- Fixes a vial tray's shelf to a sampler's leg, so that the tray keeps its taught place.
- The leg is an upright hollow profile, 24 wide and 64 deep, with 3 mm corners. It may not be drilled.
- The shelf has an upturned ear, 3 thick and 44 wide, that lies on the leg's front. It has two holes for M4, 17 left and right of the leg's middle, 15 above the chromatograph's top.
- The shelf rests on the chromatograph, so the clamp bears no weight. A hand may push the tray sideways with 30 N, up to 275 mm in front of the ear.
- It goes on after the leg is mounted, from behind, where there is free room.
- Keep 5 mm above the chromatograph's top.
- Number needed: 500 a year.

As the leg can't be drilled, it has to be gripped. A U goes round it from behind, and two screws through the ear draw it forward, so the leg is squeezed between ear and clamp.

For that the U's ends must not reach the ear. They stop 0.5 mm short of the leg's front. The slot is 24.4 wide, with corners of 2.5, and slides over the leg with 0.2 on each side.

I mill it from 6061 plate. It is 44 wide like the ear, so each arm is 9.8 wide, with an M4 thread 10 deep near its middle. At 12 high it stays 9 mm above the chromatograph.

The sideways push gives 30 x 275, about 8 N m. The ear tips about the edge of the leg's flat front, 26 mm from the far screw. The near screw pulls 8 mm outside that edge and helps to tip the ear. So both must be tightened to at least 8250 / (26 - 8) = 460 N for the ear to stay on the leg, which M4 bears easily.

The back is 6 thick. Tightened with 0.5 N m, a screw pulls about 0.5 / (0.2 x 0.004) = 625 N, 8 mm outside the flat of the leg's rear, and the back sees 5000 / 72 = 69 MPa. 6061-T6 bears 240. The usual 3 N m for M4 would give 3750 N and by the same sum 417 MPa, so the screws are tightened with a torque driver set to 0.5 N m.

The part in FreeCAD (millimetres):

```python
"""Shelf clamp. Goes round the leg from behind. Its ends stop short of the shelf's ear, so that the screws squeeze the leg between the two.

The origin is on the leg's axis, at the screws' height, 15 above the chromatograph's top; the front looks to -y.
"""

import FreeCAD as App
import Part
from FreeCAD import Vector

EDGE_R = 2
LEG_W = 24
LEG_D = 64
LEG_R = 3
SLIDING_PLAY = 0.2
SHELF_CLAMP_W = 44
SHELF_CLAMP_H = 12
SHELF_CLAMP_BACK = 6
SHELF_CLAMP_GAP = 0.5
SHELF_CLAMP_HOLES = [(s * (SHELF_CLAMP_W + LEG_W) / 4, 0) for s in (-1, 1)]
FRONT = Vector(0, -1, 0)
PITCH = {2: 0.4, 2.5: 0.45, 3: 0.5, 4: 0.7, 5: 0.8, 6: 1, 10: 1}


def about(size, middle=0):
    return (middle - size / 2, middle + size / 2)


def block(u, v, w, radius):
    """Box between the given x, y and z limits, with its upright edges rounded."""
    box = Part.makeBox(u[1] - u[0], v[1] - v[0], w[1] - w[0], Vector(u[0], v[0], w[0]))
    upright = [e for e in box.Edges if e.BoundBox.ZLength > (w[1] - w[0]) / 2]
    return box.makeFillet(radius, upright)


def bore(shape, places, d, depth, point=False):
    inward = FRONT * -1
    for p in places:
        shape = shape.cut(Part.makeCylinder(d / 2, depth, p, inward))
        if point:
            shape = shape.cut(Part.makeCone(d / 2, 0, 0.3 * d, p + inward * depth, inward))
    return shape


def tap_blind(shape, places, d, depth):
    shape = bore(shape, places, d, depth)
    return bore(shape, places, d - PITCH[d], depth + 3 * PITCH[d], point=True)


ends = SHELF_CLAMP_GAP - LEG_D / 2
height = about(SHELF_CLAMP_H)
clamp = block(about(SHELF_CLAMP_W), (ends, LEG_D / 2 + SHELF_CLAMP_BACK), height, EDGE_R)
clamp = clamp.cut(block(about(LEG_W + 2 * SLIDING_PLAY), (-LEG_D, LEG_D / 2), height, LEG_R - 0.5))
clamp = tap_blind(clamp, [Vector(x, ends, z) for x, z in SHELF_CLAMP_HOLES], 4, 10)

result = clamp
Part.show(result)
```
